- Seals and cushions a glass pane in the window of a vacuum oven's door. Each door has two panes; the inner one holds vacuum.
- Pane, centred on the datum: 346 x 140 x 10 mm, corners R41.
- It lies in a metal pocket of 354 x 148 mm, R45, whose two clamping faces close to exactly 14 mm apart.
- The view through the window is up to 320 x 114 mm, R28, and must stay clear.
- The glass may touch no metal, at its faces or its edge.
- The atmosphere presses the inner pane toward the chamber with 0.101 MPa.
- The metal round the inner pane reaches an estimated 150 °C; batches last up to 48 hours.
- Solvent vapour and nitrogen on the vacuum side.
- 900 a year.

One ring of channel section wraps the pane's edge, so a single piece seals both faces and keeps the glass off the metal all round. It is moulded in silicone, which stands 150 °C for long batches.

Each lip is 2.5 mm thick. Lips and glass are 15 mm together and the pocket closes to 14 mm, so each lip is squeezed by 0.5 mm, or 20%.

The lips reach 5 mm over the glass and end 8 mm outside the view. Vacuum loads one of them with 0.101 x 346 x 140 = 4.9 kN on about 4,400 mm², or 1.1 MPa. Half the width would double that.

The wall round the edge is 2.5 mm in a gap of 4 mm. The free 1.5 mm is needed because rubber hardly compresses: squeezed and hot, it must have somewhere to go.

The ring is pressed round a core of the pane's size. Its opening has to stretch only about 4% to come off, and as much again to go over the glass.

CAD program (CadQuery, mm):

```python
"""Pane seal. A channel ring round the pane's edge, drawn free. z = 0 is the pane's lower face, 5 mm below the datum at its middle."""

import cadquery as cq

WINDOW_W = 320
WINDOW_H = 114
WINDOW_R = 28
PANE_LAP = 13
PANE_T = 10
RING_WALL = 2.5
RING_LIP = 2.5
RING_INSET = 8


def window(grow, span):
    return (
        cq.Workplane("XY")
        .workplane(offset=span[0])
        .rect(WINDOW_W + 2 * grow, WINDOW_H + 2 * grow)
        .extrude(span[1] - span[0])
        .edges("|Z")
        .fillet(WINDOW_R + grow)
    )


span = (-RING_LIP, PANE_T + RING_LIP)
result = (
    window(PANE_LAP + RING_WALL, span)
    .cut(window(RING_INSET, span))
    .cut(window(PANE_LAP, (0, PANE_T)))
)
```
